- One of four legs of a laboratory cabinet's stand. It sets the work height once, at installation: over at least 150 mm, with the lowest setting at 850 mm or less.
- Stand: the leg slides in an upright channel, 52 mm between its two bolted walls. Two M8 bolts cross the channel, 50.8 mm apart; the upper one lies 520 mm below the rim of the work tray, to which the work height is measured; the tray's dished floor is 12 mm lower. The channel ends 112 mm below that bolt and is clear for 365 mm above it.
- Levelling foot: its plug, 47.6 mm square and 35 mm long, is pressed into the leg's lower end. The foot adds 44 mm below the leg.
- Load: cabinet and users weigh 2970 N. On an uneven floor two diagonal legs may carry it all, 1485 N each.
- Wiped with 70% ethanol and sometimes bleach.
- 8,000 a year.

The height is set once, so bolts through a row of holes are enough. The leg is 450 mm of 50.8 mm square 304 tube with a 1.6 mm wall, sawn and cross-drilled in a jig. This stock size slides in the 52 mm channel with 1.2 mm of play, and its bore takes the foot's plug. Paint would scrape off in the channel; bare stainless steel has none to lose.

Five 9 mm holes stand 50.8 mm apart, the same as the channel's bolts, so both bolts find a hole at four of the five settings. The first hole is 196 mm from the lower end: 196 + 44 + 520 = 760 mm work height. The fifth gives 963 mm.

At the lowest setting only the upper bolt finds a hole. It then bears on two walls with 1485 / (2 × 8 × 1.6) = 58 MPa, which 304 carries easily.

The tube runs on for 50.8 mm above the top hole, so at the highest setting 163 mm of leg is still inside the channel.

The part in FreeCAD (millimetres):

```python
"""Leg."""

import FreeCAD as App
import Part
from FreeCAD import Vector

M8 = 9
LEG = 50.8
LEG_WALL = 1.6
LEG_LENGTH = 450
TOE = 38
SOLE = 6
LEG_HOLES = [240 + 50.8 * k for k in range(5)]  # work heights 760 to 963; the lowest takes the upper bolt alone


def rounded_bar(width, radius):
    bar = Part.makeBox(width, width, LEG_LENGTH, Vector(-width / 2, -width / 2, 0))
    upright = [e for e in bar.Edges if e.BoundBox.ZLength > LEG_LENGTH / 2]
    return bar.makeFillet(radius, upright)


leg = rounded_bar(LEG, 2 * LEG_WALL).cut(rounded_bar(LEG - 2 * LEG_WALL, LEG_WALL))
holes = [
    Part.makeCylinder(M8 / 2, 2 * LEG, Vector(-LEG, 0, z - TOE - SOLE), Vector(1, 0, 0))
    for z in LEG_HOLES
]
leg = leg.cut(holes)

result = leg
Part.show(result)
```
